The rotor core of an eight-pole servo motor is a 65 mm stack of thin sheets, built as five equal packs. This part is one sheet.

- Shaft: 32.06 mm, press fit.
- Magnets: eight, 20 mm wide and 5 mm thick at the middle, flat underneath, their outer faces on a 64 mm circle. They are glued on and must not creep sideways.
- Each pack is pressed on 3 degrees further round than the last, so the press tool needs something to hold it by.
- The flux pulsates as the rotor passes the stator's teeth, at up to 4,500 rpm.
- Peak torque on the whole core: 25 N m.
- Yearly need: 390,000.

390,000 a year justify a progressive die, fed with 0.5 mm M400-50A strip that carries bonding varnish. Thin insulated sheets keep eddy currents small, and 26 of them make a 13 mm pack.

The outside is 59 mm. Eight flats lie 27 mm from the axis, which puts the 5 mm magnets on their 64 mm circle. Each flat is sunk slightly into the rim and is 20.2 mm wide, so a shoulder of about 0.7 mm stops the magnet at either side.

Eight 6 mm holes on a 43 mm circle take the press tool's pins and save weight. They sit under the magnets' middles, where the flux parts to left and right and the ring behind carries least. At least 2.5 mm of steel remains on both sides of each hole.

The model, in CadQuery:

```python
"""Rotor lamination."""

import cadquery as cq

SHEET_T = 0.5
POLES, MAGNET_W, MAGNET_SEAT, MAGNET_D = 8, 20, 27, 64  # the magnets' north and south poles face outward in turn
CORE_D = 59
CORE_BORE = 32
VENT_CIRCLE = 43
VENT_D = 6

POCKET_END = MAGNET_D / 2 + 1

magnet_pockets = (
    cq.Workplane("XY")
    .polarArray((MAGNET_SEAT + POCKET_END) / 2, 0, 360, POLES)
    .rect(POCKET_END - MAGNET_SEAT, MAGNET_W + 0.2)
    .extrude(SHEET_T)
)

sheet = (
    cq.Workplane("XY")
    .circle(CORE_D / 2)
    .circle(CORE_BORE / 2)
    .polarArray(VENT_CIRCLE / 2, 0, 360, POLES)
    .circle(VENT_D / 2)
    .extrude(SHEET_T)
    .cut(magnet_pockets)
)

result = sheet
```
